- Holds a chain idler at the right distance from a steel plate.
- The idler's ball bearing has an inner ring 18 wide, 26 outside and 16.2 bore. The idler's 40 mm hub turns 3 mm behind the ring's face.
- The chain's middle must run 16 mm from the plate.
- An M16 bolt clamps ring and spacer to the plate. Some places have a threaded hole, others a slot 17.5 mm wide in which the bolt is shifted to tension the chain.
- Worst load: a jammed chain pulls 4.1 kN, so up to 8.3 kN acts across the bolt at the chain's middle.
- Dusty indoor air.
- 720 a year, six per vehicle.

The ring's half width is 9 mm, so 7 mm remain to the plate. That length sets the chain's line and is the one size that matters.

The outside diameter is a choice. A collar of 26, like the ring, would leave only about 4 mm of bearing face on each side of the slot. At 34 there are 8 mm on each side, so one spacer serves both the fixed and the sliding places, and a wide foot steadies the bolt against the side load. It may be larger than the ring because the turning hub stays 3 mm away.

The bore is 16.5, a free fit on the bolt. Free-cutting steel is drilled, turned, bored and parted off the bar in one set-up, then tumbled to take off the burrs and zinc-plated against rust.

The part in build123d (millimetres):

```python
"""Idler spacer."""

from build123d import *

IDLER_SPACER = (34, 16.5, 7)
STANDING = (Align.CENTER, Align.CENTER, Align.MIN)
HANGING = (Align.CENTER, Align.CENTER, Align.MAX)


def boss(d, height, *places):
    with Locations(*places):
        Cylinder(d / 2, height, align=STANDING)


def drill(d, depth, *places):
    with Locations(*places):
        Cylinder(d / 2, depth, align=HANGING, mode=Mode.SUBTRACT)


def make_ring(outside, bore, length):
    with BuildPart() as ring:
        boss(outside, length, Pos())
        drill(bore, length, Pos(0, 0, length))
    return ring.part


result = make_ring(*IDLER_SPACER)
```
